A helmet's eye shield is held on by magnets, and this part keeps one of them, a disc of 8 × 2 mm, in the foam of the brow. Measured from its front face, which lies flush with the foam, the magnet must sit just below the surface, and a round cup of 12 mm diameter on the shield comes to rest on that face. The foam is steamed round the part at about 110 °C and crushes at 0.8 MPa; the magnet goes in afterwards, and pulls outward with about 10 N. During moulding the part is held only by a blade of the tool that enters from below: 4 mm wide and 2 mm thick at its tip, which lies 2 mm above the magnet's axis, centred 6.4 mm behind the face, and widening by 7° on every side. 180,000 are needed a year.

Nylon 6 stands the steam, and the shape suits a straight-pull injection mould parted at the flange.

The front is 12 mm across, like the cup that lands on it. The pocket measures 8.1 × 2.05 mm, which leaves 0.05 mm for glue round the disc and sets the magnet 0.05 mm below the face.

Against the outward pull, a flange of 22 × 14 mm and 1.5 mm thick sits at the back, 6 mm deep, with 4.5 mm of foam in front of it. The groove for the blade cuts through its lower edge, which leaves about 143 mm² bearing on foam, so it holds 143 × 0.8 = 114 N, far above 10 N.

A groove in the back copies the blade. Its 7° flare wedges the part as it is pushed down, which presses its face against the tool. At least 2 mm of nylon remains between groove and pocket.

CAD program (FreeCAD, mm):

```python
"""Magnet seat. Its front face is z = 0 and looks along +z; +y is up in the helmet, so the blade enters from -y."""

import math

import FreeCAD as App
import Part
from FreeCAD import Vector

CUP_D = 12
MAGNET_D, MAGNET_H, GLUE = 8, 2, 0.05  # disc magnet 8 x 2
SEAT_H, SEAT_FLANGE, SEAT_WALL, BLADE_TAPER = 6, 22, 1.5, 7
BROW_LOW = -14
DRAFT = 1


def magnet_pocket():
    depth = MAGNET_H + GLUE
    return Part.makeCylinder(MAGNET_D / 2 + GLUE, depth, Vector(0, 0, -depth))


def blade_section(y, width, height):
    x, z = width / 2, -SEAT_H - 0.4
    return Part.makePolygon([
        Vector(-x, y, z - height / 2),
        Vector(x, y, z - height / 2),
        Vector(x, y, z + height / 2),
        Vector(-x, y, z + height / 2),
        Vector(-x, y, z - height / 2),
    ])


def seat_blade():
    """A blade of the liner's core. The seat is pushed down on it, which wedges its face against the core."""
    length = 4 - BROW_LOW
    spread = 2 * length * math.tan(math.radians(BLADE_TAPER))
    sections = [
        blade_section(2, 4, 2),
        blade_section(2 - length, 4 + spread, 2 + spread),
    ]
    return Part.makeLoft(sections, True, True)


def seat_body():
    foot_r = CUP_D / 2 + SEAT_H * math.tan(math.radians(DRAFT))
    cup = Part.makeCone(foot_r, CUP_D / 2, SEAT_H, Vector(0, 0, -SEAT_H))
    # the flange that keys into the foam
    r = (CUP_D + 2) / 2
    end = SEAT_FLANGE / 2
    x = end - r
    z = -SEAT_H
    outline = Part.Wire([
        Part.LineSegment(Vector(-x, -r, z), Vector(x, -r, z)).toShape(),
        Part.Arc(Vector(x, -r, z), Vector(end, 0, z), Vector(x, r, z)).toShape(),
        Part.LineSegment(Vector(x, r, z), Vector(-x, r, z)).toShape(),
        Part.Arc(Vector(-x, r, z), Vector(-end, 0, z), Vector(-x, -r, z)).toShape(),
    ])
    flange = Part.Face(outline).extrude(Vector(0, 0, SEAT_WALL))
    return cup.fuse(flange).removeSplitter().cut(seat_blade())


result = seat_body().cut(magnet_pocket())
Part.show(result)
```
